- Closes the rear of a servo motor over its encoder, and carries the encoder lead's outlet.
- Datum: the joint face on the motor's rear shield, z = 0, z rearward, y up from the shaft axis.
- Rear shield: bore 49 mm, 5.5 mm deep, with a lead-in; M3 threads at (±25, 15) and (±15, −25).
- Inside: a board 36 mm across, cut to 32 mm high, at z = 15. Its plug reaches z = 23.3 and its wires z = 29.7.
- Outlet: needs a flat 36 × 22 mm seat, 19.7 mm above the axis, centred at z = 21.5. Its M2.5 screws stand at x = ±15, z = 23. A 14 × 6 mm wire grommet enters at z = 26.
- Room: a 60 mm square, 50 mm behind the joint.
- IP65; up to about 100 °C inside.
- 30,000 a year.

The cover needs a sealed round joint at one end and a flat sealed seat on top, with a thin shell between. Die-cast A380 gives the shell and its bosses in one shot, and the sealing faces, holes and wire slot are machined afterwards.

The spigot is 48.96 mm, 0.04 under its bore, and 5 mm long. Its groove leaves 1.15 mm for a 1.5 mm O-ring, a squeeze of 23 %. A 7.5 mm flange takes four M3 screws.

Behind the flange the shell narrows to a cap 42.4 mm wide, which still clears the 36 mm board. It ends at z = 32.5 with a 2.2 mm rear wall. The cap's top is milled flat at 19.7 mm, leaving a roof of 2 to 3 mm. That is too thin for the outlet's threads, so two inner bosses give them 4.4 mm. The outside of the cap has 1° of draft and its room 2°, so that both leave the die.

The outlet's seat runs out to the cap's rear end, at z = 32.5. The 1.5 mm radius round that end would cut into the flat and stop it at z = 31.9, 0.6 mm short. So the radius is filled across the seat, 37 mm wide, and the flat is milled right out to the end.

CAD program (build123d, mm):

```python
"""Encoder cover."""

from math import hypot, radians, tan
from build123d import *

FRAME = 60
SIDE_BOW = 400
RELIEF, RELIEF_R = 19.5, 6
REAR_AT = 95
COVER_AT = 125
END_AT = 157.5
REAR_L = COVER_AT - REAR_AT
COVER_L = END_AT - COVER_AT
STOCK = 0.5  # on cast faces that are machined
CAST_R = 0.5  # inside corners that stay as cast
PLAY = 0.04  # of spigots, on the diameter
LEAD_IN = 0.4
SPIGOT_L = 5
COVER_SPIGOT_D = 49
GROOVE_W = 2
GROOVE_DEPTH = 1.15
GROOVE_FROM = 1.4
PITCH = {2: 0.4, 2.5: 0.45, 3: 0.5, 4: 0.7}
CLEAR = {2: 2.4, 2.5: 2.9, 3: 3.4}
FLUTE_PITCH = 5.6
FLUTE_W = 2.3
FLUTE_FLOOR = 28.2
COVER_FLANGE_T, COVER_ROUND_R, COVER_WALL = 7.5, 29.2, 2.2
CAP_W, CAP_H, CAP_TOP_R, CAP_LOW_R = 42.4, 40.8, 3, 9
COVER_ROOM_D = 44
COVER_FAR, COVER_NEAR = 25, 15
COVER_SCREWS = [(COVER_FAR, COVER_NEAR), (-COVER_FAR, COVER_NEAR), (-COVER_NEAR, -COVER_FAR), (COVER_NEAR, -COVER_FAR)]
PAD_Y, PAD_FROM = 19.7, 9.5
CAP_SLOT_AT, CAP_SLOT_L, WIRE_SLOT_W = 151, 14, 6
OUTLET_AT = 146.5
OUTLET_SCREWS = [(15, 1.5), (-15, 1.5)]
TOP_THREAD_L = 4.4


def lean(depth, angle):
    """How far a wall with this draft moves over this depth."""
    return depth * tan(radians(angle))


def outline(*points, on=Plane.XZ, radius=0):
    """A closed polygon; on XZ it is the half section (r, z) of a round piece."""
    with BuildSketch(on) as s:
        Polygon(*points, align=None)
        if radius:
            fillet(s.vertices(), radius)
    return s.sketch


def drafted(sketch, height, angle):
    """A sketch drawn out along Z, its walls leaning in by the draft angle."""
    base = Plane(origin=sketch.face().center(), z_dir=(0, 0, height))
    with BuildPart() as p:
        extrude(sketch, abs(height), dir=base.z_dir)
        draft([f for f in p.faces() if abs(f.normal_at().Z) < 0.5], base, angle)
    return p.part


def square_outline(inset=0):
    """The frame's square, with its bowed sides."""
    with BuildSketch() as s:
        Rectangle(FRAME + 2, FRAME - 2 * inset)
        for side in (1, -1):
            with Locations((side * (SIDE_BOW - FRAME / 2), 0)):
                with Locations(Rot(0, 0, 90)):
                    Circle(SIDE_BOW - inset, mode=Mode.INTERSECT)
    return s.sketch


def body_outline(inset=0):
    """The square with its corners relieved for the mounting bolts."""
    with BuildSketch() as s:
        add(square_outline(inset))
        with GridLocations(2 * RELIEF + FRAME, 2 * RELIEF + FRAME, 2, 2):
            RectangleRounded(FRAME + 2 * inset, FRAME + 2 * inset, RELIEF_R + inset, mode=Mode.SUBTRACT)
        fillet([v for v in s.vertices() if hypot(v.X, v.Y) > 33], 1.2 - inset)
    return s.sketch


def spigot_cut(d, way, z=0):
    """What the lathe takes off a joint face at z and off its spigot, with O-ring groove and lead-in."""
    r, root = (d - PLAY) / 2, d / 2 - GROOVE_DEPTH
    steps = [(FRAME, 0), (r, 0), (r, GROOVE_FROM), (root, GROOVE_FROM), (root, GROOVE_FROM + GROOVE_W),
             (r, GROOVE_FROM + GROOVE_W), (r, SPIGOT_L - LEAD_IN), (r - LEAD_IN, SPIGOT_L), (r - 3.5, SPIGOT_L),
             (r - 3.5, SPIGOT_L + 1), (FRAME, SPIGOT_L + 1)]
    return outline(*[(x, z + way * h) for x, h in steps])


def hole(d, depth, thread=0, thread_l=0):
    """A drilled hole down from z = 0 with its point, and the thread tapped in it."""
    top = [(thread / 2, -thread_l), (thread / 2, 0)] if thread else []
    with BuildPart() as p:
        revolve(outline((0, 0), (0, -depth - lean(d / 2, 20)), (d / 2, -depth), (d / 2, -thread_l), *top), Axis.Z)
    return p.part


def drill_depth(thread, length):
    return length + 1.5 * PITCH[thread] + 0.05


def tapped(thread, length):
    return hole(thread - PITCH[thread], drill_depth(thread, length), thread, length)


def from_top(x, y, z):
    return Pos(x, y, z) * Rot(-90, 0, 0)


def flutes(z, rows, inset=0):
    """The grooves in both sides of rear shield and cover."""
    with BuildSketch(Plane.XY.offset(z)) as s:
        with Locations([(side * (FLUTE_FLOOR + 2), row * FLUTE_PITCH) for side in (1, -1) for row in rows]):
            RectangleRounded(4 + 2 * inset, FLUTE_W + 2 * inset, 0.8)
    return s.sketch


REAR_DRAFT = 0.9


def cap_outline(z, inset=0):
    with BuildSketch(Plane.XY.offset(z)) as s:
        Rectangle(CAP_W - 2 * inset, CAP_H - 2.6 * inset)
        fillet(s.vertices().group_by(Axis.Y)[0], CAP_LOW_R + 2 * inset)
        fillet(s.vertices().group_by(Axis.Y)[-1], CAP_LOW_R + 2 * inset if inset else CAP_TOP_R)
    return s.sketch


def cover_casting():
    inset, mouth, step = lean(REAR_L, REAR_DRAFT), -SPIGOT_L - STOCK, COVER_FLANGE_T - COVER_WALL
    with BuildPart() as p:
        # the flange carries the body's outline on; below the shaft its flanks are round, and a square foot takes the lower screws
        with BuildSketch(Plane.XY.offset(-STOCK), mode=Mode.PRIVATE) as flange:
            Circle(COVER_ROUND_R)
            Rectangle(FRAME, FRAME, align=(Align.CENTER, Align.MIN))
            Rectangle(2 * RELIEF + 3, FRAME)
            add(body_outline(inset), mode=Mode.INTERSECT)
        add(drafted(flange.sketch, COVER_FLANGE_T + STOCK, 1.7))
        extrude(flutes(-STOCK, range(3), 0.3), COVER_L, taper=-1.7, mode=Mode.SUBTRACT)
        extrude(cap_outline(COVER_FLANGE_T), COVER_L - COVER_FLANGE_T, taper=1)
        fillet(p.edges().group_by(Axis.Z)[-1], 1.5)
        fillet(p.faces().filter_by(Plane.XY).sort_by(Axis.Z)[-2].inner_wires()[0].edges(), 0.8)
        revolve(outline((0, mouth), (COVER_SPIGOT_D / 2 + 0.3, mouth), (COVER_SPIGOT_D / 2 + STOCK, 0), (0, 0)), Axis.Z)
        # the outlet's seat runs out to the rear end, so the radius there is filled across it
        with BuildSketch(Plane.XY.offset(COVER_L - 2)):
            with Locations((0, PAD_Y + 0.2)):  # milled off with the flat
                Rectangle(37, 2, align=(Align.CENTER, Align.MAX))
        extrude(amount=2, taper=1)
        # the encoder's room, with two bosses for the outlet's screws
        revolve(outline((0, mouth), (COVER_ROOM_D / 2, mouth), (COVER_ROOM_D / 2 - 0.55, step), (0, step)), Axis.Z, mode=Mode.SUBTRACT)
        with BuildPart(mode=Mode.SUBTRACT):
            extrude(cap_outline(step, COVER_WALL - 0.2), COVER_L - COVER_WALL - step, taper=2)
            with BuildSketch(Plane.XY.offset(OUTLET_AT - COVER_AT - 2)):
                with Locations([(1.1 * x, PAD_Y - 2) for x, y in OUTLET_SCREWS]):
                    RectangleRounded(9, 10, 2)
            extrude(amount=COVER_L, taper=-3, mode=Mode.SUBTRACT)
            fillet(edges().group_by(Axis.Z)[-1], CAST_R)
    return p.part


with BuildPart() as p:
    add(cover_casting())
    revolve(spigot_cut(COVER_SPIGOT_D, -1), Axis.Z, mode=Mode.SUBTRACT)
    with Locations(COVER_SCREWS):
        Hole(CLEAR[3] / 2)
    with Locations((0, PAD_Y, PAD_FROM)):
        Box(FRAME, 2, COVER_L, align=(Align.CENTER, Align.MIN, Align.MIN), mode=Mode.SUBTRACT)
    with BuildSketch(Plane(from_top(0, PAD_Y, CAP_SLOT_AT - COVER_AT))):
        SlotOverall(CAP_SLOT_L, WIRE_SLOT_W)
    extrude(amount=-4, mode=Mode.SUBTRACT)
    with Locations([from_top(-x, PAD_Y, OUTLET_AT + y - COVER_AT) for x, y in OUTLET_SCREWS]):
        add(tapped(2.5, TOP_THREAD_L), mode=Mode.SUBTRACT)

result = p.part
```
